- The knuckle of a prosthetic finger: it carries the finger's pivot and stops the finger when it is straight.
- Datum: the pivot axis. Directions: front (fingertip), rear, palm, back.
- Rear: a flat plate 16.5 mm behind, slanted 12° across the hand, nearest on the thumb's side. M3 screw 8.5 mm toward the back; 2 mm dowel 3.5 mm toward the thumb and 3 mm toward the back.
- Finger: a tongue 8 mm wide on a 3 mm pivot, bending 90° toward the palm.
- A coupling link's fixed 2 mm pin lies 5.6 mm from the pivot, 45° between front and back.
- An 8 mm drive slider comes through the plate, 4.5 mm toward the palm. Its 2 mm cross pin is pressed in and out after assembly, 9.5 mm behind the pivot.
- Pushed open when straight, the finger bears here with 4 N m.
- Neighbouring fingers are 19.5 mm away. 400 a year; hands knock into things.

A forked block with holes from several sides is a milling job, and 6061-T6 is strong enough if the stop is broad. I paint it to match the hand.

The fork is 8.6 mm wide for the 8 mm tongue, between cheeks of 2.5 mm, so the knuckle is 13.6 mm across and leaves a clear gap to the next finger. Below the pivot a sloped lip reaches forward. The straight finger's heel stands on it about 10 mm from the axis, so 4 N m becomes 400 N on some 22 mm², or 18 MPa. An open-handed push therefore ends in the mount and spares the drive.

An 8.4 mm bore lets the slider in from the rear. Its pin goes in through a 2.5 mm hole in one side, and a 1.5 mm hole opposite admits a drift to push it out. The link's pin sits in a hole that stays blind on the near side, so it can't wander through. One screw and one dowel hold the foot and stop it turning.

The model, in CadQuery:

```python
"""Long mount. The pivot's axis is y, through the origin; the fingertip lies toward -x, the palm toward +z, the thumb toward +y.
The crossed link is the coupling link, and the nut's pin is the drive slider's cross pin."""

import math
import cadquery as cq

TAP = {1.6: (0.35, 1.25), 2: (0.4, 1.6), 2.5: (0.45, 2.05), 3: (0.5, 2.5), 4: (0.7, 3.3), 5: (0.8, 4.2), 6: (1, 5)}  # ISO coarse: pitch, tap drill
PIN_GRIP = 0.02  # dowels are m6, and are pressed into holes from an undersize reamer
PLATE_SLANT = 12
LONG_MOUNT = 16.5
FINGER_BENDS = [10.5, 7.5, 8, 9]
LINK_SLOT = 2
LUG, CHEEK, FORK_PLAY = 3, 2.5, 0.3
TONGUE = LINK_SLOT + 2 * LUG
FORK = TONGUE + 2 * FORK_PLAY
FINGER_W = FORK + 2 * CHEEK
KNUCKLE_R = 8
CRANK, ANCHOR = (6, 45), (5.6, -45)  # pins of the drive link and of the crossed link: radius, angle
DRIVE_LINK = 13
PIN_D = 2
PIN_SEAT = PIN_D - PIN_GRIP
PIVOT_D = 2.97
PIVOT_HEAD = 5.5
PIVOT_SUNK = 0.7
PIVOT_SCREW_SEAT = 4.4
PIVOT_SCREW_SUNK = 1.2
MOUNT_W, MOUNT_TOP, MOUNT_LOW, MOUNT_LIP, MOUNT_COLLAR, MOUNT_ROUND = 12.6, 10.3, -14, 7.5, 9, 4
LIP_FACE = [(-4, -2.6), (-MOUNT_LIP, -11)]  # a straight finger's heel stands on this slope
MOUNT_FORKS, NUT_WAY = [(5.6, -7), (MOUNT_COLLAR, 1)], 8.4  # back wall and floor of the fork, then of the crank's room
MOUNT_SCREW_Z, MOUNT_SCREW_DEEP, MOUNT_DOWEL, MOUNT_DOWEL_DEEP = -8.5, 5.5, (3.5, -3), 3.5
INSIDE_R = 1.6
DISC_EDGE = 0.5
DRIVE_Z = 4.5


def sin(degrees):
    return math.sin(math.radians(degrees))


def cos(degrees):
    return math.cos(math.radians(degrees))


def pinned(radius, angle):
    """(x, z) of a pin at that angle from -x toward +z."""
    return -radius * cos(angle), radius * sin(angle)


def turned(*profile):
    """A solid about z from its half section, (radius, z)."""
    return cq.Workplane("XZ").polyline(profile).close().revolve(360, (0, 0), (0, 1)).val()


def drilled(d, depth):
    """A hole down from z = 0 that ends in a drill's cone."""
    r = d / 2
    return turned((0, 0), (r, 0), (r, -depth), (0, -depth - 0.6 * r))


def tap_drill_depth(d, depth):
    return round(depth + 2 * TAP[d][0], 1)


def tapped(d, depth):
    """A blind tapped hole with the rest of its tap drill."""
    r, core, end = d / 2, TAP[d][1] / 2, tap_drill_depth(d, depth)
    return turned((0, 0), (r, 0), (r, -depth), (core, -depth), (core, -end), (0, -end - 0.6 * core))


def nut_pin(bend):
    """(x, z) of the nut's pin with the finger at that knuckle angle."""
    crank = pinned(CRANK[0], CRANK[1] + bend)
    return crank[0] + math.sqrt(DRIVE_LINK**2 - (crank[1] - DRIVE_Z) ** 2), DRIVE_Z


NUT_PIN_DOOR, DRIFT_D = nut_pin(FINGER_BENDS[3]), 1.5

w = FINGER_W / 2
end = LONG_MOUNT + 2
far = cq.Workplane("XZ", origin=(0, w, 0))  # the far (+y) side, facing inward

# The face that lies on the knuckle plate; z points into the plate, y to the palm side.
foot = cq.Plane(
    origin=(LONG_MOUNT, 0, 0),
    xDir=(-sin(PLATE_SLANT), cos(PLATE_SLANT), 0),
    normal=(cos(PLATE_SLANT), sin(PLATE_SLANT), 0),
)

# In the side view: collar, knuckle, and the lip that backs the finger.
side = cq.Workplane("XZ", origin=(0, MOUNT_W / 2, 0))
knuckle = side.circle(KNUCKLE_R).extrude(MOUNT_W)
piece = (
    cq.Workplane("XZ", origin=(0, MOUNT_W / 2, 0))
    .polyline([
        (end, MOUNT_LOW), (end, MOUNT_TOP), (MOUNT_COLLAR + 1.3, MOUNT_TOP), (MOUNT_COLLAR, MOUNT_TOP - 1.3),
        (KNUCKLE_R - 1, 1), *LIP_FACE, (-MOUNT_LIP, MOUNT_LOW),
    ])
    .close()
    .extrude(MOUNT_W)
    .union(knuckle)
)

# the cutter's radius in each inside corner, where the knuckle meets the collar and the lip
piece = (
    piece.edges("|Y")
    .filter(lambda e: abs(math.hypot(e.Center().x, e.Center().z) - KNUCKLE_R) < 0.01)
    .fillet(INSIDE_R)
)

# long edges rounded
piece = piece.intersect(
    cq.Workplane("XY")
    .box(60, MOUNT_W, MOUNT_TOP - MOUNT_LOW)
    .edges("|X")
    .fillet(MOUNT_ROUND)
    .translate((0, 0, (MOUNT_TOP + MOUNT_LOW) / 2))
)

disc = (
    cq.Workplane("XZ", origin=(0, w, 0))
    .circle(KNUCKLE_R)
    .extrude(FINGER_W)
    .edges("%CIRCLE")
    .chamfer(DISC_EDGE)
)
piece = piece.union(disc)

piece = piece.cut(cq.Workplane(foot).rect(100, 100).extrude(20))

for back, floor in MOUNT_FORKS:
    piece = piece.cut(
        cq.Workplane("XY")
        .box(back + KNUCKLE_R + 5, FORK, 30, centered=(False, True, False))
        .edges("|Z")
        .fillet(2)
        .translate((-KNUCKLE_R - 5, 0, floor))
    )

piece = piece.cut(cq.Workplane("YZ", origin=(5, 0, DRIVE_Z)).circle(NUT_WAY / 2).extrude(LONG_MOUNT))

# The pivot's way through the fork, with its head sunk on the near side and its screw on the far side.
piece = (
    piece.cut(far.circle((PIVOT_D + 0.03) / 2).extrude(FINGER_W))
    .cut(cq.Workplane("XZ", origin=(0, PIVOT_SUNK - w, 0)).circle((PIVOT_HEAD + 0.3) / 2).extrude(2))
    .cut(far.circle(PIVOT_SCREW_SEAT / 2).extrude(PIVOT_SCREW_SUNK))
)

piece = (
    piece.cut(far.moveTo(*pinned(*ANCHOR)).circle(PIN_SEAT / 2).extrude(FINGER_W - 1))  # crossed link's anchor, blind on the near side
    .cut(far.moveTo(*NUT_PIN_DOOR).circle((PIN_D + 0.5) / 2).extrude(w))  # the nut's pin is pressed in here
    .cut(cq.Workplane("XZ").moveTo(*NUT_PIN_DOOR).circle(DRIFT_D / 2).extrude(w))  # and out from here
)

screw = tapped(3, MOUNT_SCREW_DEEP).moved(foot.location * cq.Location((0, MOUNT_SCREW_Z, 0)))
dowel = drilled(PIN_SEAT, MOUNT_DOWEL_DEEP).moved(foot.location * cq.Location((*MOUNT_DOWEL, 0)))

result = piece.cut(cq.Workplane(obj=screw)).cut(cq.Workplane(obj=dowel))
```
